- Job: keeps a robot's charging dock upright against a wall, on a hotel floor.
- Datum: floor level at the dock's back; x forward, y across, z up.
- Dock: at most 2.7 kg, 276 mm wide and 92 mm deep, with its centre of mass about 43 mm forward. Its underside is at z 4 and must stay off the floor.
- The dock's back has two blind holes for 3.5 mm tapping screws at y ±60, z 40.
- The robot backs up to the dock. Its skirt is 30 mm above the floor, but a roller 8 mm above the floor comes as near as x 129.
- Load: a hand leaning on the dock's front edge with 100 N.
- Some hotels will want to fix it to the floor.
- It is mopped around, and seen next to white plastic.
- 1,000 a year.

The dock can be held only at its back but would tip forward, so the stand runs from there under the dock and beyond its face. One sheet with one bend does it.

- **Material:** 2 mm DC01 steel, powder-coated white against mop water.
- **Foot:** 116 mm long and as wide as the dock. It reaches 22 mm past the dock's face and stops 15 mm short of the robot's roller.
- **Upright:** 70 mm high, with 3.9 mm holes for the two screws.
- **Strength:** hand and weight bend the upright with 100 × 0.092 + 26 × 0.043 = 10.3 N m, or 10,300 / (276 × 2² / 6) = 56 MPa. The yield is at least 140 MPa.
- **Sag:** upright and foot both bend, and the dock's front drops by about 10,300 × (30 + 114 / 3) / (210,000 × 184) × 92 = 1.7 mm. That nearly closes the 2 mm between dock and foot; beyond it, the dock rests on the foot.
- **Anchors:** two 5.5 mm holes lie in the strip ahead of the dock, where a driver reaches them.
- **Corners:** 12 mm radius, for shoes and mops.

The model, in FreeCAD:

```python
"""Dock stand. The origin lies on the floor under the middle of the docked robot, so that the dock's back is at x -346."""

import FreeCAD as App
import Part
from FreeCAD import Vector

CLEAR = {3: 3.4, 4: 4.5, 5: 5.5, 6: 6.6, 10: 10.5}
SHEET_T = 2
TAPPING_CLEAR = 3.9
DOCK_W = 276
DOCK_BACK = -346
DOCK_FACE = -254
STAND_SCREWS, STAND_H = [(60, 40), (-60, 40)], 70
SIDES = (1, -1)


def holes(shape, points, direction, diameter, reach=6):
    """Drills the shape at these points along a direction, as far as reach to both sides."""
    drills = [Part.makeCylinder(diameter / 2, 2 * reach, p - direction * reach, direction) for p in points]
    return shape.cut(drills)


def edges_at(shape, point):
    """The edges that have their middle at this point."""
    return [e for e in shape.Edges if e.CenterOfMass.isEqual(point, 0.001)]


x = DOCK_BACK - SHEET_T / 2
front = DOCK_FACE + 22
back = DOCK_BACK - SHEET_T

section = [(front, 0), (front, SHEET_T), (DOCK_BACK, SHEET_T), (DOCK_BACK, STAND_H), (back, STAND_H), (back, 0)]
points = [Vector(px, -DOCK_W / 2, pz) for px, pz in section]
stand = Part.Face(Part.makePolygon(points + points[:1])).extrude(Vector(0, DOCK_W, 0))

# Bent sheet: the inside radius is one thickness.
stand = stand.makeFillet(SHEET_T, edges_at(stand, Vector(DOCK_BACK, 0, SHEET_T)))
stand = stand.makeFillet(2 * SHEET_T, edges_at(stand, Vector(back, 0, 0)))

# The free corners are the only edges as short as the sheet is thick.
stand = stand.makeFillet(12, [e for e in stand.Edges if abs(e.Length - SHEET_T) < 0.001])

stand = holes(stand, [Vector(x, y, z) for y, z in STAND_SCREWS], Vector(1, 0, 0), TAPPING_CLEAR)
stand = holes(stand, [Vector(DOCK_FACE + 11, s * 100, 0) for s in SIDES], Vector(0, 0, 1), CLEAR[5])  # for floor anchors

result = stand
Part.show(result)
```
